When a robot vacuum stops, or its bin is carried to the waste, dust must not fall back out of the inlet. Design the valve that lies on it.

The inlet is the flat top of an ABS chimney inside the bin. The opening is 6.4 mm from front to back and 61.4 mm wide. Round it there is a flat land: 3.0 mm in front, up to the bin's wall, and 1.7 mm behind and at each end. Above it the bin is free for 17 mm.

With the fan on, about 3.2 litres of air a second come up through the opening, with fluff, grit and crumbs. The valve has to open by itself with as little loss as possible, and close by itself when the air stops. Owners will rinse the bin under the tap. 100,000 a year; it should cost next to nothing.

Air at 3.2 l/s through 393 mm2 moves at about 8 m/s and pushes with only 40 Pa. A hinged plate would work, but needs a pin that fluff can jam. A strip of soft sheet that bends needs none.

I cut it from 0.3 mm nitrile rubber, about 50 Shore A, on a steel-rule die. It is 10.7 x 64 mm and is glued along the front land only, 2.8 mm wide. Behind, it overlaps the opening by 1.5 mm, and at each end by 1.3 mm.

The free part is 7.9 mm long. With a modulus of 2.5 MPa, 40 Pa lifts its edge by qL^4/8EI, about 3.5 mm, a little less after its own weight. Polyester film only 0.05 mm thick would still be about seven times stiffer and choke the air. The rubber's weight, near 4 Pa, lays it shut again. Nitrile stands rinsing. The lift should be measured with real dust.

The model, in CadQuery:

```python
"""Inlet flap. x and y run from the robot's middle, with the front toward -x; z = 0 is the top of the chimney.
INLET is the port under the bin. The opening that the flap covers is 0.2 mm smaller in front, and 0.3 mm behind and at each end."""

import cadquery as cq

MOUTH_X = (-50.5, -43.0)
INLET = (MOUTH_X[0] + 0.3, MOUTH_X[1] - 0.3, -31.0, 31.0)
BIN_X = (-55.0, 48.0)
FLAP_T = 0.3


def make_flap():
    """Nitrile rubber sheet, 50 Shore A, that lifts in the draught and keeps the dust in; it is glued along its front edge only."""
    x0, x1 = BIN_X[0] + 2.2, INLET[1] + 1.2
    y0, y1 = INLET[2] - 1, INLET[3] + 1
    return (
        cq.Workplane("XY")
        .moveTo((x0 + x1) / 2, (y0 + y1) / 2)
        .rect(x1 - x0, y1 - y0)
        .extrude(FLAP_T)
        .edges("|Z")
        .fillet(1)
    )


result = make_flap()
```
